Inside each large joint of a robot arm, wires run through a hollow motor shaft that spins at up to 3,030 rpm. We need the piece that keeps them off the shaft and carries the output's angle back to the circuit board.

Heights are from the lip in the output flange on which it stands:
- flange bore: 16.95 mm, from 0 to 8 mm
- motor shaft: 19 mm bore, from 8.7 to 98.7 mm
- ball bearing: 17 mm bore, from 99 to 103 mm
- magnet ring: 17.02 mm bore, from 108.1 to 113.1 mm, held by a set screw

The wire bundle is about 8 mm across and is threaded with its terminals on. The piece turns with the output, at up to 180°/s, and must run true at the magnet ring. 180 a year.

A straight tube does both jobs, so I start from drawn aluminium 6061, 18 mm outside and 14 mm inside. It leaves 0.5 mm all round to the spinning shaft, and 6 mm beside the wires for their terminals.

Only the ends need accuracy. Both are turned to 17 mm, and the middle stays as drawn. The lower end is 0.05 mm over the flange's bore and is pressed in until it meets the lip, which fixes its height. The upper end runs through the bearing and on to 113.1 mm, level with the top of the magnet ring. The bearing therefore steadies it just below the ring that is read. Short cones lead from 17 to 18 mm, the upper one ending 1 mm before the bearing. The wall is 1.5 mm at the ends and 2 mm between. Small chamfers at the mouths ease pressing and spare the wires.

The part in build123d (millimetres):

```python
"""Large wire tube. z = 0 lies 2 mm above the lip on which it stands, so it runs from z = -2 to 111.1."""

import math
from build123d import *

class Sizes:
    """A named set of sizes."""

    def __init__(self, **sizes):
        self.__dict__.update(sizes)


UPPER_ARM = 425
FOREARM = 392.25
WRIST_OFFSET = 109.15
WRIST_DROP = 94.65
BASE_ANGLE, SHOULDER_ANGLE, ELBOW_ANGLE, WRIST_1_ANGLE, WRIST_2_ANGLE, WRIST_3_ANGLE = 35.5, -65.5, -95, 128, 155, 0
LARGE = Sizes(
    r=58, nose=9, axis_z=67.5, branch=68.35, neck=53, blend=6, rim_z=100, top=128, crown=14, cap_wall=2.5,
    screw=4, screws=10, screw_r=50, screw_length=10, twist=11, key_d=8.6, disc=3.5, pilot_r=45, hub_z=3.5,
    gear_z=10, gear_r=55, spline_r=42.5, cup_r=31, race_z=19, web_z=36, gear_screws=12, gear_screw_r=51, gear_screw_length=25,
    output_screws=12, output_screw_r=38, output_screw_length=16, cam_width=10,
    bearing=(25, 37, 7), inner_ring=28.8, shaft_bore=19, tube=(17, 14), tube_stock=18, stator_r=47, gap_r=28, stack=(50, 66), coil=4.5,
    plate_z=72, room_r=54.2, post_r=49.5, upper_post=12, star_r=31, star_teeth=6, code_r=24, magnet_r=13.5, board_r=52.5,
    step_r=55, tube_press=0.05, seal=(22, 28, 4), boss_r=17, tube_bearing=Sizes(bearing=(17, 23, 4), inner_ring=19.4), star_hub=18, spoke=(5.5, 2.5), pin_stem=9,
    disc_spring=(34.6, 22.4, 2.5, 2.7), circlip=(21, 1.2), plug=(16, 22, 10.5), hollow_plug_r=39, branch_plug_r=26, notch_r=41, motor_plug=(12.5, 5.6, 16), motor_pins=(3.5, 1.9), wire=2.2,
    motor_r=42.5, nest_r=22, snap=Sizes(thick=1.2, shaft=24, bore=38.2), preload=150,
    amps=17, rated=87, peak=150)  # 0.127 Nm/A x 17 A x 101 x 72% = 157 Nm
SMALL = Sizes(
    r=37.5, nose=6.5, axis_z=46, branch=WRIST_DROP - 46, neck=33.5, blend=5, rim_z=70.5, top=102, crown=9, cap_wall=2,
    screw=3, screws=8, screw_r=31.5, screw_length=8, twist=13, key_d=6.8, disc=2.5, pilot_r=27.5, hub_z=2.5,
    gear_z=7.5, gear_r=35, spline_r=25, cup_r=18, race_z=13, web_z=26, gear_screws=8, gear_screw_r=32, gear_screw_length=20,
    output_screws=8, output_screw_r=21.5, output_screw_length=10, cam_width=6,
    bearing=(17, 26, 5), inner_ring=19.9, shaft_bore=11.5, tube=(10, 7), tube_stock=10.5, stator_r=27, gap_r=15.5, stack=(37, 49), coil=3.5,
    plate_z=54, room_r=34, post_r=29.5, upper_post=6, star_r=20.5, star_teeth=4, code_r=15, magnet_r=9, board_r=33,
    step_r=35.3, tube_press=0.04, seal=(14, 20, 3), boss_r=13, tube_bearing=Sizes(bearing=(10, 15, 4), inner_ring=11.8), star_hub=12.5, spoke=(3.5, 2), pin_stem=7,
    disc_spring=(23.7, 14.3, 0.8, 0.93), circlip=(13.4, 1), plug=(12.5, 9, 2), hollow_plug_r=25, branch_plug_r=19.5, notch_r=25, motor_plug=(9.9, 5.8, 15), motor_pins=(2.5, 1.2), wire=1.5,
    motor_r=24.5, nest_r=15.5, snap=Sizes(thick=1, shaft=16.2, bore=27), preload=85,
    amps=4.5, rated=11, peak=28)  # 0.10 Nm/A x 4.5 A x 101 x 62% = 28 Nm
BEARING_PRESS = 0.01
BOSS = 3
TUBE_STOP = 1
DISC_Z = 21
MAGNET_HEIGHT = 5
LOWER_POST = 24
BOARD_THICK = 1.6
CAP_SEAT = 2.4
STAR_LIFT = 5
STAR_THICK = 2
PIN_NECK = 2
WEB_LIP = 1
SNAP_PLAY = 0.1
SNAP_LAND = 1.6
for j in (LARGE, SMALL):
    j.seat_r = (j.bearing[1] - BEARING_PRESS) / 2
    j.web_top = j.web_z + j.bearing[2] + WEB_LIP
    j.snap.groove = (j.web_z - j.snap.thick, j.web_z + SNAP_PLAY)
    j.nest_z = j.snap.groove[0] - SNAP_LAND
    j.plate_top = j.plate_z + j.bearing[2] + 1
    j.clip_z = j.plate_top + STAR_LIFT + STAR_THICK + j.disc_spring[3]
    j.board_z = j.plate_top + LOWER_POST
    j.board_top = j.board_z + BOARD_THICK
    j.tube_top = j.board_top + 0.5 + MAGNET_HEIGHT
    j.seal_z = j.gear_z - j.seal[2]
    j.seat_z = j.board_top + j.upper_post + CAP_SEAT
    j.pin_r = j.star_r + PIN_NECK / 2 + 0.6
    j.lead_r = j.stator_r - 4.5
    j.notch = j.plug[0] + 2
STEP_BACK = LARGE.branch + WRIST_DROP - WRIST_OFFSET  # coupling face to the forearm's centre line
COUPLING_Z = 892


def broken(points):
    """A closed outline of (r, z) corners; a third number is that corner's chamfer."""
    out = []
    for before, here, after in zip([points[-1], *points], points, [*points[1:], points[0]]):
        for other in (before, after) if len(here) > 2 else (None,):
            step = here[2] / math.dist(here[:2], other[:2]) if other else 0
            out.append(tuple(round(here[i] + step * ((other or here)[i] - here[i]), 4) for i in (0, 1)))
    return out


def half_section(points):
    """The sketch that is revolved about z."""
    return Face(Wire.make_polygon([(r, 0, z) for r, z in broken(points)]))


def branch_face(j):
    """The face of a housing's branch, z outward."""
    return Pos(j.branch, 0, j.axis_z) * Rot(0, 90, 0)


def tube_bearing_z(j):
    return j.plate_top + DISC_Z - j.tube_bearing.bearing[2]


def wire_tube_profile(j):
    """Turned at both ends: for the output flange, and for the bearing that steadies it beside the magnet ring."""
    seat, stock, inner, foot = j.tube[0] / 2, j.tube_stock / 2, j.tube[1] / 2, TUBE_STOP - BOSS
    low, high = j.seal_z + 2, tube_bearing_z(j) - 1
    return [(inner, foot, 0.3), (seat, foot, 0.3), (seat, low), (stock, low + 0.5), (stock, high - 0.5), (seat, high), (seat, j.tube_top, 0.3), (inner, j.tube_top, 0.3)]


def following(frame, angle):
    """The next wrist housing, whose branch is coupled to this one's output."""
    return frame * Rot(0, 0, angle) * branch_face(SMALL).inverse()


BASE_FACE = Pos(0, 0, COUPLING_Z)
BASE = BASE_FACE * Rot(0, 0, BASE_ANGLE)
SHOULDER = BASE * branch_face(LARGE) * Rot(0, 0, SHOULDER_ANGLE - 90)
ELBOW = SHOULDER * Pos(UPPER_ARM, 0, 0) * Rot(0, 0, 180)
ELBOW_FACE = ELBOW * Rot(0, 0, ELBOW_ANGLE)
WRIST_1 = ELBOW_FACE * Pos(FOREARM, 0, -STEP_BACK) * Rot(0, 180, 0) * Pos(0, 0, -SMALL.axis_z)
WRIST_2 = following(WRIST_1, WRIST_1_ANGLE)
WRIST_3 = following(WRIST_2, WRIST_2_ANGLE)
TOOL_FLANGE = WRIST_3 * Rot(0, 0, WRIST_3_ANGLE)
LARGE.at, SMALL.at = [BASE, SHOULDER, ELBOW], [WRIST_1, WRIST_2, WRIST_3]
LARGE.out, SMALL.out = [BASE_FACE, BASE * branch_face(LARGE), ELBOW_FACE], [WRIST_2 * branch_face(SMALL), WRIST_3 * branch_face(SMALL), TOOL_FLANGE]
TUBE_ENDS = [SHOULDER * branch_face(LARGE), ELBOW * branch_face(LARGE)]
FOREARM_END = WRIST_1 * branch_face(SMALL)
LARGE.ends, SMALL.ends = TUBE_ENDS, [FOREARM_END]
profile = wire_tube_profile(LARGE)

with BuildPart() as part:
    revolve(half_section(profile), Axis.Z)

result = part.part
```
